Design one cell contact to serve both ends of an AAA bay in a battery toy. We need 200,000 a year, two per toy.

Take the deck's top and the bay's centre line as datum.
- The deck is 1.2 mm thick, with a slot 0.6 x 2.5 on the centre line to locate the contact.
- Two keepers, 1.0 thick, stand in front with a 6.4 mm opening between them. A ledge sits 6.1 above the deck. A rib behind the minus contact, and the cover's wall behind the plus one, take the push of cell and spring.
- Plus end: the cell's pip is at least 0.8 high and about 3.7 across, its axis about 1.8 up. A reversed cell rests its flat end on the keepers and must not connect.
- Minus end: a coil spring, 3.5 inside, is soldered on, centred 2.2 up. It needs centring.
- A 0.9 mm lead is soldered on outside the bay, whose walls end 6.6 from the centre line.

Current is 0.3 A, with 1.25 A at starting.

One flat blank does both jobs if its boss suits pip and spring alike. The boss is 0.6 mm high behind 1.0 mm keepers, so it stays 0.4 mm back. The shortest pip, 0.8 mm, reaches it; a flat cell end does not. It is 3.2 mm across at the base and 2.0 at the top, so the 3.5 mm spring drops over it and centres itself.

The blank is 0.3 mm brass, pierced, embossed and cut in a progressive die with no bends. Nickel plating keeps the surface conducting and easy to solder. The body is 8.4 mm wide, so both keepers hold it, and 6.0 high under the ledge. A 2.4 mm foot drops through the deck's slot. Round-ended notches, 0.4 mm wide and 0.4 mm deep, are cut up into the shoulders right beside the foot, so the shoulders stand on the deck and leave 0.1 mm under the ledge. Fillets of 0.3 mm at the foot's root would catch on the slot's ends, only 0.05 mm away on each side, and hold the contact 0.13 mm up, 0.03 mm into the ledge.

A tag runs out to 8.4 mm on one side. Its 1.5 mm hole, 7.2 mm from the centre, brings the lead on just outside the bay wall.

The part in CadQuery (millimetres):

```python
"""Contact. Cell contact with a foot, a solder tag and an embossed boss, which meets the cell's pip or centres the spring.."""

import cadquery as cq

DECK = 1.2
CONTACT_T, CONTACT_R, CONTACT_W, CONTACT_H = 0.3, 0.3, 8.4, 6.0
BOSS_D, BOSS_H, BOSS_Z = 2.0, 0.6, 2.2
FOOT_W = 2.4
FOOT_NOTCH = 0.4  # width and depth of the notches beside the foot, which let the shoulders down onto the deck
TAG_L, TAG_H, TAG_HOLE_X, TAG_HOLE_D = 8.4, 2.4, 7.2, 1.5  # the solder tag lies outside the bay


def contact_outline():
    """Corners of the contact's blank; its shoulders stand on y = 0."""
    return [(-FOOT_W / 2, -DECK), (FOOT_W / 2, -DECK), (FOOT_W / 2, 0), (TAG_L, 0), (TAG_L, TAG_H), (CONTACT_W / 2, TAG_H),
            (CONTACT_W / 2, CONTACT_H), (-CONTACT_W / 2, CONTACT_H), (-CONTACT_W / 2, 0), (-FOOT_W / 2, 0)]


flat = (
    cq.Workplane("XY")
    .polyline(contact_outline())
    .close()
    .extrude(CONTACT_T)
    .edges("|Z")
    .filter(lambda e: abs(e.Center().y) > 0.01 or abs(e.Center().x) > FOOT_W)  # all but the two corners at the foot's root
    .fillet(CONTACT_R)
    .pushPoints([(side * (FOOT_W + FOOT_NOTCH) / 2, 0) for side in (-1, 1)])
    .slot2D(2 * FOOT_NOTCH, FOOT_NOTCH, 90)
    .cutThruAll()
    .pushPoints([(TAG_HOLE_X, TAG_H / 2)])
    .circle(TAG_HOLE_D / 2)
    .cutThruAll()
)

boss = cq.Workplane(obj=cq.Solid.makeCone(BOSS_D / 2 + BOSS_H, BOSS_D / 2, BOSS_H)).translate((0, BOSS_Z, 0))
contact = flat.union(boss.translate((0, 0, CONTACT_T))).cut(boss)

result = contact
```
